Two hydraulic cylinders tilt a carrier by pushing on the ends of one long pin. The pin, 25 mm in diameter, passes through two cheek plates whose inner faces are 412 mm apart. Your part ties those cheeks together round the pin. Datum: the pin's axis.

Each cylinder pushes with up to 20.1 kN (40 mm bore, relief valve at 160 bar), 18 mm outside the middle of its cheek. With the carrier upright it pushes nearly straight down; as the carrier tilts flat, the push turns toward the glass side. The pin is slid in from the side and must not touch your part. A horizontal 5 mm plate arrives at pin height from the glass side and ends 19 mm from the axis; it needs a flat face to be welded to. Two ribs from below, 74 mm either side of the middle, will be cut to suit your part.

At full tilt the operator's side comes up under the cabinet, so reach no more than 30 mm past the axis on that side. Outdoor use, 40 a year.

The tie has to surround the pin without touching it, and offer flat faces behind and below. A U-section does both. No rolled channel has this size, so it is folded from 5 mm S355 sheet, 412 mm long, and welded between the cheeks; its ends need no further work. The corners, drawn sharp, get an inside radius of 8 mm, which clears the pin and leaves 19 mm of flat back for the plate.

The section is 45 mm high and 40 mm deep, with 5 mm walls. Its back lies 19 mm from the pin's axis, where the horizontal plate meets it, and the lower flange gives the ribs their seat. Inside, the pin has 5 mm free above and below, and 1.5 mm to the back.

The open side faces the operator. The flanges end 21 mm past the axis, inside the 30 mm that the cabinet allows.

If the channel alone had to take the cylinders' offset, it would bear 20.1 kN x 18 mm = 362 N m. Upright, this bends it over its height, and 7,900 mm³ make 46 MPa. Tilted flat, it bends it over its depth, and 3,600 mm³ make 101 MPa. In between the two add up to 111 MPa at most, or about 120 MPa with the rounded corners, a third of the steel's yield. The pin takes part of it, so the real stress is lower.

CAD program (CadQuery, mm):

```python
"""Cross channel. The origin is the middle of the back's outer face: X up, Y toward the operator, Z along the pin, whose axis lies at Y = 19."""

import cadquery as cq

CARRIER_X = 218
CHEEK_T = 12
CHANNEL_H = 45
CHANNEL_D = 40
CHANNEL_WALL = 5
CHANNEL_L = 2 * (CARRIER_X - CHEEK_T)

result = (
    cq.Workplane("XY")
    .box(CHANNEL_H, CHANNEL_D, CHANNEL_L, centered=(True, False, True))
    .cut(
        cq.Workplane("XY", origin=(0, CHANNEL_WALL, 0))
        .box(CHANNEL_H - 2 * CHANNEL_WALL, CHANNEL_D, CHANNEL_L, centered=(True, False, True))
    )
)
```
